Each of the two leads of a servo motor comes out through a short round plastic nose. Water must not follow the lead in (IP65), and the lead must not rub on the nose's edge when it is bent.

Datum: the nose's mouth, positive inward. The nose is about 9 mm across outside. Its bore is 6.6 mm at the mouth, narrows to about 6.5, and ends at 4 mm against a wall with a 5.4 mm hole. The lead is round, 5.2 mm across, and runs straight through. The part is pushed in by hand from the front, with the lead in place, and must stop at the right depth by itself.

A separate anchor takes the pull on the lead. The nose can reach about 100 °C. With two in each motor we need 40,000 a year.

The gap between lead and nose is 0.7 mm at the mouth, and the seal has to fill it with some pressure. I press-mould a silicone sleeve, which stays elastic at 100 °C.

Its stem is 6.9 mm outside and 5.2 mm inside, so the wall is 0.85 mm when free. In the nose it is squeezed by 18% at the mouth and by a little more further in, where the bore narrows. It therefore seals on the lead and on the nose at once, with no clamp.

The stem is 3 mm long when free, 1 mm less than the nose's depth, because squeezed silicone keeps its volume. The stem has 47 mm³, and the nose has room for 50 mm³ round the lead. In the nose it grows to about 3.7 mm and stops 0.3 mm short of the wall, so the collar seats first. A stem of 3.7 mm would have 58 mm³ and need 4.6 mm of depth: it would meet the wall first and hold the collar about half a millimetre off the nose. A small taper at the stem's end helps it in.

The collar is 9 mm across, like the nose, and 3.1 mm long. It sets the depth, and it puts soft rubber between a bent lead and the plastic edge. Its outer end is rounded, and two shallow grooves run round it.

The part in build123d (millimetres):

```python
"""Cable sleeve. Its ribbed collar lies against the nose at z = 0; the nose squeezes the stem onto the cable."""

from build123d import *

NOSE_D = 9
SLEEVE_COLLAR_L = 3.1
SLEEVE_RIB = 1
SLEEVE_OD = 6.9
SLEEVE_L = 3  # free; squeezed in the nose it grows to about 3.7, and the wall is at 4
CABLE_D = 5.2


def turned(*points, rounded=0):
    """A half section (radius, z), to be revolved about z; its corners between the two ends may be rounded."""
    with BuildSketch(Plane.XZ) as section:
        with BuildLine():
            Polyline(*points, close=True)
        make_face()
        if rounded:
            fillet([v for row in section.vertices().group_by(Axis.Y)[1:-1] for v in row], rounded)
    return section.sketch


bore, stem = CABLE_D / 2, SLEEVE_OD / 2
with BuildPart() as sleeve:
    revolve(turned((bore, -SLEEVE_COLLAR_L), (NOSE_D / 2, -SLEEVE_COLLAR_L), (NOSE_D / 2, 0), (stem, 0), (stem, SLEEVE_L - 0.6), (stem - 0.3, SLEEVE_L), (bore, SLEEVE_L)), Axis.Z)
    fillet(sleeve.faces().sort_by(Axis.Z)[0].outer_wire().edges(), 0.6)
    with Locations((0, 0, -SLEEVE_RIB), (0, 0, -2 * SLEEVE_RIB)):
        Torus(NOSE_D / 2 + 0.15, 0.35, mode=Mode.SUBTRACT)

result = sleeve.part
```
